We need a pivot pin for a gripper's linkage, at 40,000 a year. It passes through a stack of flat parts, and the two outermost must swing freely.

Stack, from the pin's head end:
- swinging link, 3 mm
- nylon washer, 0.5 mm
- two middle parts, 3 mm each: either two finger plates, or a loose spacer with a 4.2 mm bore and then a fixed plate
- nylon washer, 0.5 mm
- swinging link, 3 mm

Allow 0.6 mm of end play in all, for the scatter of the sheet. The links, the finger plates and the fixed plate have holes reamed to 4.0 mm H8. An M3 lock nut, 4 mm high, closes the stack; learners will tighten it hard, and the links must still move.

Each link pulls across the pin with up to 84 N. Sideways play must stay under 0.1 mm, because the jaws magnify it. During assembly the parts are dropped over the pin from above while it stands on its head. Indoors, no oil.

A nut run down hard must not pinch the links, so it needs something solid to stop on. The pin is a screw with a plain shoulder 13.6 mm long: 13 mm of stack and 0.6 mm of play. The nut seats on the shoulder's end.

The shoulder is 3.98 mm across, +0/−0.01 mm, leaving 0.02 to 0.03 mm in a 4.0 mm hole. A bare M3 thread would leave about 1 mm and wear the aluminium.

The pin is as loose in the plate or finger as in the links, so two gaps add up. In 4.018 mm holes, the widest of H8, they come to 2 × 0.048 = 0.096 mm, where under 0.1 mm is allowed. With a 3.94 mm shoulder the links could shift 0.12 mm, and 0.16 mm in the widest holes. Heading alone doesn't hold 0.01 mm, so the shoulder is ground afterwards.

Cold heading in C10C suits 40,000 a year: the head and shoulder are formed in two blows, the shoulder is ground to size and the M3 thread is rolled. A neck of 2.35 mm, 0.6 mm long, lets the thread finish before the shoulder. At 18.5 mm under the head, 0.9 mm shows beyond the nut.

A small taper at the shoulder's end guides the parts as they drop on. The 5.6 mm pan head retains the lower link and has a cross recess to hold it while the nut is turned.

Bending is light. It is worst at the fixed plate, where the loose spacer carries nothing and the lower link pulls 6.5 mm from the plate's middle: 84 N × 6.5 mm over 6.2 mm³ is about 88 MPa.

The part in FreeCAD (millimetres):

```python
"""Long pivot screw, drawn head up: z = 0 is the underside of its head, and the shank points down."""

import FreeCAD as App
import Part
from FreeCAD import Vector

LEAD_IN = 0.3
M2, M3, M4, ST2_9 = 2, 3, 4, 2.9
CLAW_SHEET = 3
PIVOT_HOLE = 4
JOURNAL = PIVOT_HOLE - 0.02  # +0/-0.01, ground after heading: the gaps in link and plate add up to less than 0.1
JOURNAL_LEAD = (0.1, 0.3)  # at the shoulder of a long screw: deep, long
PIVOT_PLAY = 0.3  # end play of a link, enough for the scatter of the sheet
PIVOT_WASHER = (4.3, 8, 0.5)  # DIN 433 M4, in nylon
LONG_JOURNAL = 4 * CLAW_SHEET + 2 * (PIVOT_WASHER[2] + PIVOT_PLAY)  # carries both guide links, and the nut seats on it
PIVOT_LENGTH = 18.5
PIVOT_NECK = (2.35, 0.6)  # between shoulder and thread: across, long
PIVOT_RECESS = (2.8, 0.6, 1.4)  # across, arms wide, deep; with straight flanks
PAN_HEAD = {M2: (4, 1.6), M3: (5.6, 2.4), M4: (8, 3.1), ST2_9: (5.5, 2.4)}
PAN_CROWN = 0.6  # radius of the head's edge, in head heights


def pivot_recess(floor):
    across, arm, deep = PIVOT_RECESS
    tall = 2 * deep  # stands out above the head
    along_x = Part.makeBox(across, arm, tall, Vector(-across / 2, -arm / 2, floor))
    along_y = Part.makeBox(arm, across, tall, Vector(-arm / 2, -across / 2, floor))
    return along_x.fuse(along_y).removeSplitter()


journal = LONG_JOURNAL
lead = JOURNAL_LEAD

(head, height), (neck, neck_length) = PAN_HEAD[M3], PIVOT_NECK

pan = Part.makeCylinder(head / 2, height)
crown = [e for e in pan.Edges if abs(e.CenterOfMass.z - height) < 1e-6]
pan = pan.makeFillet(height * PAN_CROWN, crown)

bearing = Part.makeCylinder(JOURNAL / 2, journal - lead[1], Vector(0, 0, lead[1] - journal))
shoulder = Part.makeCone(JOURNAL / 2 - lead[0], JOURNAL / 2, lead[1], Vector(0, 0, -journal))
undercut = Part.makeCylinder(neck / 2, neck_length, Vector(0, 0, -journal - neck_length))

thread = Part.makeCylinder(M3 / 2, PIVOT_LENGTH - journal - neck_length, Vector(0, 0, -PIVOT_LENGTH))
tip = [e for e in thread.Edges if abs(e.CenterOfMass.z + PIVOT_LENGTH) < 1e-6]
thread = thread.makeChamfer(LEAD_IN, tip)

screw = pan.multiFuse([bearing, shoulder, undercut, thread]).removeSplitter()
screw = screw.cut(pivot_recess(height - PIVOT_RECESS[2]))

result = screw
Part.show(result)
```
